- A benchtop vortex mixer needs a bottom part that closes it, carries its feet and keeps it from wandering.
- The rest of the machine weighs 1.35 kg; the whole may weigh 3.2 kg. A 400 g flask following the 4 mm orbit (2 mm radius) at 1,200 rpm pulls sideways with 12.6 N. Rubber feet grip with a friction of 0.5.
- Datum: centreline, y = 0 lying 20 mm in front of the mixing axis, y rearward; heights from the part's underside.
- Housing skirt, inside: front y = -97 and rear y = 99, both 104 mm wide; x = ±57 at y = -82, ±64 at y = 5, ±58 at y = 84.
- Housing bosses, made to suit its thickness, stand on its top face. M4 case screws pass up through it at (±47, -86.5) and (±47, 91.5).
- Feet at (±44, -67.5) and (±44, 72); their M4 screws reach 7 mm above the underside.
- Drive screw heads at (±43, 20) sink to 9 mm.
- Spills reach it. 3,000 a year.

To hold 12.6 N at a friction of 0.5 the machine must weigh 12.6 / (0.5 x 9.81) = 2.57 kg, so this part owes at least 1.22 kg. The room is wide but only 9 mm high, which calls for a dense, flat plate: mild steel.

The outline follows the skirt with 1 to 2 mm of gap and covers about 23,000 mm². At 8 mm thick that gives 23,000 x 8 x 7.85 g/cm³ = 1.44 kg, and the machine then holds 13.7 N. A 6 mm plate would weigh 1.08 kg and let it slide; a 10 mm plate would meet the drive's screw heads.

A laser cuts the outline, which needs no press tool at 3,000 a year. The holes are narrower than the plate is thick, so they are drilled. The case screws get 5 mm holes, with 0.5 mm of room all round. The foot holes are tapped M4, and 7 mm of screw stays inside the 8 mm plate. Zinc plating protects the steel from spills.

CAD program (OpenSCAD, mm):

```openscad
// Ballast.

$fn = 96;
eps = 0.01;

CORNERS = [for (x = [-47, 47], y = [-86.5, 91.5]) [x, y]];
FEET = [for (x = [-44, 44], y = [-67.5, 72]) [x, y]];
BALLAST_T = 8;
BALLAST = [[51, -96], [55, -82], [63, 5], [56.5, 82], [51.5, 97.5]];
CORNER_R = 5;
ARC_STEPS = 48;

// centre of the circle through three points
function arc_centre(a, b, c) =
    let (u = b - a, v = c - a, d = 2 * cross(u, v))
    a + [v.y * (u * u) - u.y * (v * v), u.x * (v * v) - v.x * (u * u)] / d;

// points from a to c on the arc through b, bulging towards +x
function arc_points(a, b, c) =
    let (
        m = arc_centre(a, b, c),
        r = norm(a - m),
        a0 = atan2(a.y - m.y, a.x - m.x),
        a1 = atan2(c.y - m.y, c.x - m.x)
    )
    [for (i = [0:ARC_STEPS])
        let (t = a0 + (a1 - a0) * i / ARC_STEPS)
        m + r * [cos(t), sin(t)]];

// circle that rounds the corner between an end edge and the flank towards next
module corner_round(corner, next) {
    flank = atan2(abs(next.y - corner.y), next.x - corner.x);
    translate([corner.x - CORNER_R * tan(flank / 2),
               corner.y - sign(corner.y) * CORNER_R])
        circle(CORNER_R);
}

module ballast_outline() {
    hull()
        for (side = [0, 1])
            mirror([side, 0]) {
                corner_round(BALLAST[0], BALLAST[1]);
                polygon(arc_points(BALLAST[1], BALLAST[2], BALLAST[3]));
                corner_round(BALLAST[4], BALLAST[3]);
            }
}

module holes(places, r) {
    for (p = places)
        translate([p.x, p.y, -eps])
            cylinder(r = r, h = BALLAST_T + 2 * eps);
}

difference() {
    linear_extrude(BALLAST_T)
        ballast_outline();
    holes(CORNERS, 2.5);
    holes(FEET, 2);
}
```
